- Keeps a gauge's loose dial up against the window above it, so that it doesn't drop.
- Datum: upper face of the fixed plate below the dial, on the pointer's axis.
- Dial: flat, 55.8 mm diameter, 4 g, underside at 2.0 mm. It can sink 0.1 mm before it meets the case.
- The dial is turned by hand to set zero and slides on this part. This part must stay centred.
- At the centre a bearing flange, 5 mm in diameter, rises 0.5 mm from the plate. The pointer's arbor stands in it.
- Three screw heads, 4 mm in diameter and 1.6 mm high, sit at 23 mm radius, 120° apart.
- Indoors, 10 to 40 °C.
- Quantity: 3,000 a year.

The spring has to fill a 2.0 mm gap and carry a 4 g dial, which is only 0.04 N. A three-armed star does this in one flat piece, and three points of contact can't rock.

It is laser cut from 0.3 mm phosphor bronze, which is springy and slides well on the dial, and each arm is then bent once. The hub is 9 mm across. Its 5.2 mm hole drops over the bearing flange with 0.1 mm of room all round, and this centres the star without a fastener.

The arms are 2 mm wide and rise at 10° from a bend 6 mm from the centre. The sloping part of each is 12.2 mm long. They touch the dial at 18 mm radius, 2.9 mm inside the screw heads.

The star stands 2.4 mm high when free, and pressed down to 2.0 mm it pushes the dial up with about 0.5 N, over ten times the dial's weight. Arms clamped at the bend would give 1 N, but the hub lies loose on the plate and dishes, which takes up about half of the 0.4 mm. The force needs the 10°: at 8° the free height is only 2.0 mm, the same as the gap, so the dial's weight sinks the star by 0.03 mm, and arms bent 0.5° short leave the dial 0.1 mm of play.

If the dial is pushed down onto the case, each arm bends 0.52 mm. The stress is then at most 3 x 110,000 x 0.3 x 0.52 / (2 x 12.2²) = 173 MPa, which spring-hard phosphor bronze takes easily, so the arms spring back.

The model, in CadQuery:

```python
"""Dial spring."""

from math import cos, radians, sin, tan
import cadquery as cq

CASE_H = 16.9
BACK_T = 2
RECESS_H = 3.4
PLATE_T = 1.5
DIAL_Z = 19
STRIP_T, STRIP_BEND_R = 0.3, 1
STAR_HUB, STAR_HOLE, STAR_W, STAR_KNEE, STAR_BEND, STAR_ANGLES = 9, 5.2, 2, 6, 10, (30, 150, 270)
STAR_PRESS = 0.42  # the free star stands so far above the dial's underside, and pushes the dial up when pressed down
PLATE_Z = BACK_T + CASE_H - RECESS_H
STAR_LEG = (DIAL_Z + STAR_PRESS - PLATE_Z - PLATE_T - STRIP_T) / sin(radians(STAR_BEND))


def polar(r, angle):
    return r * cos(radians(angle)), r * sin(radians(angle))


def bent_strip(start, knee, leg, angle, t, r, w):
    """A strip along x on z = 0, whose middle line turns up by angle at x = knee."""
    bend_x = knee - (r + t / 2) * tan(radians(angle / 2))
    bend_z = r + t

    def on_bend(radius, turn):
        dx, dz = polar(radius, turn - 90)
        return bend_x + dx, bend_z + dz

    leg_x, leg_z = polar(leg, angle)
    tip_x, tip_z = knee + leg_x, t / 2 + leg_z
    dx, dz = polar(t / 2, angle - 90)
    return (
        cq.Workplane("XZ")
        .moveTo(start, 0)
        .lineTo(bend_x, 0)
        .threePointArc(on_bend(r + t, angle / 2), on_bend(r + t, angle))
        .lineTo(tip_x + dx, tip_z + dz)
        .lineTo(tip_x - dx, tip_z - dz)
        .lineTo(*on_bend(r, angle))
        .threePointArc(on_bend(r, angle / 2), (bend_x, t))
        .lineTo(start, t)
        .close()
        .extrude(w / 2, both=True)
    )


star = cq.Workplane("XY").circle(STAR_HUB / 2).extrude(STRIP_T)
strip = bent_strip(0, STAR_KNEE, STAR_LEG, STAR_BEND, STRIP_T, STRIP_BEND_R, STAR_W)
for a in STAR_ANGLES:
    star = star.union(strip.rotate((0, 0, 0), (0, 0, 1), a))
star = star.cut(cq.Workplane("XY").circle(STAR_HOLE / 2).extrude(STRIP_T))

result = star
```
